- Job: joins a horn for weight plates to the end of a carriage's crosspiece.
- Datum: the crosspiece's end face, 50 × 50 mm, and its lower edge.
- Horn: 25 mm round stainless bar. Its axis meets the end face 37 mm above the lower edge and rises 4° outward, so that plates lean inward.
- A collar, 50 mm across, sits on the horn 50 mm from the end face and must stay clear.
- Load: 725 N down, 113 mm out from the end face, with shocks when plates are put on.
- Nothing may hang below the lower edge, where the carriage lands.
- Horn and crosspiece are both weldable.
- Indoors, open to sweat and knocks.
- The carriage has two; 4,000 are needed a year.

The load tries to tear the mount's upper weld open: 725 × 113 = 82 N·m, or 1.6 kN over the crosspiece's 50 mm height. A thick block of weldable S235 spreads this over the whole end face.

The block is 50 mm deep, like the crosspiece, and 80 mm high. It starts level with the lower edge and stands 30 mm above the crosspiece. Its outer face slopes 11°, so that it is about 33 mm thick at the bottom and 17 mm at the top. It stays well clear of the collar.

This side profile is flame-cut from 50 mm plate, which gives the slope and the 4 mm rounded outer corners in one cut. The horn's hole is then drilled at 4°, 25.4 mm wide, so that the bar slides in for welding. It is some 25 mm long and leaves 12 mm of steel on each side. The mount is powder-coated with the carriage.

The part in FreeCAD (millimetres):

```python
"""Horn mount. The origin lies on the crosspiece's end face, 40 mm above its lower edge; x points outward and z up."""

from math import radians, tan

import FreeCAD as App
import Part
from FreeCAD import Vector

TUBE = 50
CORNER = 4
BAR = 25
WELD_PLAY = 0.4
CARRIAGE_Z = 642
CARRIAGE_UNDER = CARRIAGE_Z - TUBE / 2
MOUNT_HEIGHT, MOUNT_THICK, MOUNT_BEVEL = 80, 25, 11
HORN_Z = 654
HORN_TILT = 4


def holes(body, plane, points, diameter, depth=2 * TUBE):
    """Drills the piece that is being built, to this depth on both sides of the plane."""
    for x, y in points:
        drill = Part.makeCylinder(diameter / 2, 2 * depth)
        drill.Placement = plane.multiply(App.Placement(Vector(x, y, -depth), App.Rotation()))
        body = body.cut(drill)
    return body


HORN_AXIS = App.Placement(
    Vector(0, 0, HORN_Z - CARRIAGE_UNDER - MOUNT_HEIGHT / 2),
    App.Rotation(Vector(0, 0, 1), Vector(1, 0, tan(radians(HORN_TILT)))),
)


def mount_outline():
    half, slope = MOUNT_HEIGHT / 2, MOUNT_HEIGHT / 2 * tan(radians(MOUNT_BEVEL))
    points = [(0, -half), (MOUNT_THICK + slope, -half), (MOUNT_THICK - slope, half), (0, half), (0, -half)]
    return Part.Face(Part.makePolygon([Vector(x, -TUBE / 2, z) for x, z in points]))


block = mount_outline().extrude(Vector(0, TUBE, 0))
# The two outer edges that run along y
corners = [
    e for e in block.Edges
    if abs(e.CenterOfMass.y) < 0.001 and e.CenterOfMass.x > MOUNT_THICK / 2
]
block = block.makeFillet(CORNER, corners)
block = holes(block, HORN_AXIS, [(0, 0)], BAR + WELD_PLAY)

result = block
Part.show(result)
```
